Design the lengthwise rail that stiffens the floor of a driverless baggage vehicle. Two are used, one each side, and I'd like one part for both.

Measure from the floor under the drive axle, x lengthwise and y sideways. The rail joins the floor plate, whose top is 25.3 mm up. Cross beams for the castors rest on it at x = ±425, 100 mm up. Bulkheads cross it at x = -176 and 208. An upright electronics plate of about 3 kg stands on it, held by M5 screws at x = ±110, y = 124.

The battery tray reaches y = 103 and the wheel motors come in to y = 159, so stay between them.

Worst load: 4 kN upward on one castor, at y = 295 when it is swung outward, as it strikes a sill. The floor below is often wet. We need 400 a year.

The castor stands outside the rails, so the nearer one takes more than the blow: 4 × (295 + 138.5) / 277 = 6.3 kN, at 249 mm from the bulkhead. A deep, thin section suits that. I fold 3.04 mm S235 into an angle 74.7 mm high with a 28 mm top flange. Welded down, it uses the floor plate as its lower flange. With 150 mm of floor counted in, the section modulus is about 10,000 mm³ and the stress about 155 MPa.

The flange turns inward, clear of the motors, and gives the beams and the electronics plate their seat. Sheet this thin won't hold a tapped thread, so it has holes for self-clinching M5 nuts. Two 6.6 mm holes at x = ±425 take setting pins that place the castor beams for welding, and two 20 mm tabs drop into slots in the floor.

All features are symmetrical about x = 0, so the same rail, turned round, fits the other side. It is powder coated with the tub.

CAD program (CadQuery, mm):

```python
"""Frame rail."""

import cadquery as cq

SKIRT_T = 2.28
FRAME_T = 3.04
CLEAR = {3: 3.4, 4: 4.5, 5: 5.5, 6: 6.6, 8: 9}
CLINCH = {4: (5.4, 7.9, 2), 5: (6.4, 8.7, 2)}  # self-clinching nuts: hole, body, height
SIDES = (1, -1)  # toward +x first, then toward -x
FLOOR_Z, FLOOR_T = 23, SKIRT_T
FLOOR_TOP = FLOOR_Z + FLOOR_T
TAB = 20
RAIL_TAB_X = 330
RAIL_Y, RAIL_TOP, RAIL_HALF, RAIL_FLANGE, RAIL_SCREW_X, RAIL_SCREW_Y = 140, 100, 520, 28, 110, 124
CASTOR_X = 425

# bends have an inside radius of FRAME_T
rail = (
    cq.Workplane("YZ")
    .polyline([
        (RAIL_Y, FLOOR_TOP),
        (RAIL_Y, RAIL_TOP),
        (RAIL_Y - RAIL_FLANGE, RAIL_TOP),
        (RAIL_Y - RAIL_FLANGE, RAIL_TOP - FRAME_T),
        (RAIL_Y - FRAME_T, RAIL_TOP - FRAME_T),
        (RAIL_Y - FRAME_T, FLOOR_TOP),
    ])
    .close()
    .extrude(RAIL_HALF, both=True)
    .edges("|X and >Y and >Z")
    .fillet(2 * FRAME_T)
    .edges(cq.selectors.NearestToPointSelector((0, RAIL_Y - FRAME_T, RAIL_TOP - FRAME_T)))
    .fillet(FRAME_T)
)

top = cq.Workplane("XY", origin=(0, 0, RAIL_TOP))
rail = (
    rail.copyWorkplane(top)
    .pushPoints([(s * RAIL_SCREW_X, RAIL_SCREW_Y) for s in SIDES])
    .hole(CLINCH[5][0], FRAME_T)
)
rail = (
    rail.copyWorkplane(top)
    .pushPoints([(s * CASTOR_X, RAIL_SCREW_Y) for s in SIDES])
    .hole(CLEAR[6], FRAME_T)  # setting pins for the castor beams
)

tabs = (
    cq.Workplane("XY", origin=(0, 0, FLOOR_Z))
    .pushPoints([(s * RAIL_TAB_X, RAIL_Y - FRAME_T / 2) for s in SIDES])
    .box(TAB, FRAME_T, FLOOR_T, centered=(True, True, False))
)

result = rail.union(tabs)
```
